- Turns a gripper motor's torque into pull on a bronze nut, which closes the fingers. The grip must hold with the current off.
- Datum: the rear face of the rear bearing, sizes toward the fingers.
- Motor rotor: bore 26 mm, from −22.5 to −4.5 mm, glued. 0.38 N m rated, 0.57 N m peak, 600 rpm.
- An angle sensor reads a disc magnet of 6 × 2.5 mm, whose face must lie at −24 mm.
- Two ball bearings 10 × 26 × 8 mm, from 0 and from 10.5 mm, each good for 1.96 kN at rest. The housing has a land between them.
- The nut doesn't turn. It is blind, threaded 23.5 mm deep, and its mouth travels from 21.5 to 33.5 mm. The 12 mm must take no more than 1 s.
- Some steam; the thread is greased, friction 0.10 to 0.15.
- 500 a year.

A motor shaft with a separate screw would need a coupling and more length, so both are one piece, turned from 303 stainless steel.

The thread is Tr8 × 1.5. At 600 rpm the nut moves 15 mm/s and needs 0.8 s. The lead angle is 3.8°, under the friction angle of 5.7° even at 0.10, so the grip can't push it back. At that friction 0.57 N m pull with about 920 N.

The pull passes from a 13 mm shoulder into the rear bearing. Its 920 N are too much for the deep groove bearing 6000 planned there: one this small should take no more than a quarter of its static rating as pure thrust, 490 N. Before this is built, the rear bearing must become an angular contact bearing of the same 10 × 26 × 8 mm, turned to take the shoulder's thrust. Such a bearing is slack when nothing loads it, and the rotor overhangs it, so shims at the front bearing must take out the end play between the two. The screw stays as it is. A circlip's groove beyond the front bearing takes the push when the fingers open. The 10.01 mm journal is ground.

The weakest section is the 6 mm relief before the thread: 920 N / 28.3 mm² = 33 MPa. The motor's 0.57 N m adds 13 MPa of shear there, which makes 40 MPa together. The tip ends at 42.5 mm. It stays 2.5 mm short of the nut's last thread when closed, and keeps 9 mm in the nut when open.

The rotor sits on 25.95 mm against a collar, and the magnet in a pocket in the back.

CAD program (CadQuery, mm):

```python
"""Lead screw. Motor shaft and power screw in one, with the encoder's magnet in its back. Its shoulder puts the grip's pull on the rear bearing.

z runs toward the fingers. The brief's datum, the rear face of the rear bearing, lies at z = 50.5.
WRIST holds the sizes of the motor, which the gripper shares with the robot's wrists."""

import cadquery as cq

BOND = 0.05
LEAD_IN = 0.5
END_PLAY = 0.1  # beside a snap ring or collar
PRESS = 0.01
WRIST = dict(stack_z=32.5, rotor_z=31.5, stack=14, coil=4, rotor_bore=26)
WRIST["rotor_top"] = WRIST["rotor_z"] + WRIST["stack"] + 4
STACK_Z = 31
COIL_GAP = 1.5
STACK_TOP = STACK_Z + WRIST["stack"]  # the gripper has the wrists' frameless servo motor, with its leads toward the arm
MOTOR_Z = STACK_TOP + WRIST["stack_z"]
JOURNAL, SPINDLE_BEARING, BEARING_LANDS, BEARING_GAP, SPINDLE_CLIP = 10, (26, 8), (13, 22), 2.5, (9.6, 1)  # two 6000 and a DIN 471 ring
REAR_BEARING = STACK_TOP + WRIST["coil"] + COIL_GAP
FRONT_BEARING = REAR_BEARING + SPINDLE_BEARING[1] + BEARING_GAP
CLIP_Z = FRONT_BEARING + SPINDLE_BEARING[1]
SPINDLE_Z, MAGNET, JOURNAL_TOP = 26.5, (6, 2.5), 71.5
LEAD_SCREW = 8
SCREW_TIP = 93
SCREW_RELIEF = (6, 2.5)


def lead_screw_outline():
    """Half section as (radius, z), with its chamfers."""
    hub, journal, shoulder, r = (WRIST["rotor_bore"] - BOND) / 2, (JOURNAL + PRESS) / 2, BEARING_LANDS[0] / 2, LEAD_SCREW / 2
    low, high = MOTOR_Z - WRIST["rotor_top"], MOTOR_Z - WRIST["rotor_z"]
    return [
        (0, SPINDLE_Z), (shoulder - 0.3, SPINDLE_Z), (shoulder, SPINDLE_Z + 0.3),
        (shoulder, low), (hub - LEAD_IN, low), (hub, low + LEAD_IN),
        (hub, high), (hub + 1.5, high), (hub + 1.5, high + 1.5), (shoulder, high + 1.5),
        (shoulder, REAR_BEARING), (journal, REAR_BEARING),
        (journal, JOURNAL_TOP - 0.4), (journal - 0.4, JOURNAL_TOP), (r, JOURNAL_TOP),
        (r, SCREW_TIP - 1), (r - 1, SCREW_TIP), (0, SCREW_TIP),
    ]


def lead_screw_grooves():
    """Diameter and ends of the circlip's groove and of the thread's relief."""
    return (SPINDLE_CLIP[0], CLIP_Z, CLIP_Z + SPINDLE_CLIP[1] + END_PLAY), (SCREW_RELIEF[0], JOURNAL_TOP, JOURNAL_TOP + SCREW_RELIEF[1])


part = cq.Workplane("XZ").polyline(lead_screw_outline()).close().revolve(360, (0, 0), (0, 1))

for d, low, high in lead_screw_grooves():
    part = part.cut(cq.Workplane("XY").workplane(offset=low).circle(JOURNAL).circle(d / 2).extrude(high - low))

magnet_seat = cq.Workplane("XY").workplane(offset=SPINDLE_Z).circle((MAGNET[0] + BOND) / 2).extrude(MAGNET[1])
result = part.cut(magnet_seat)
```
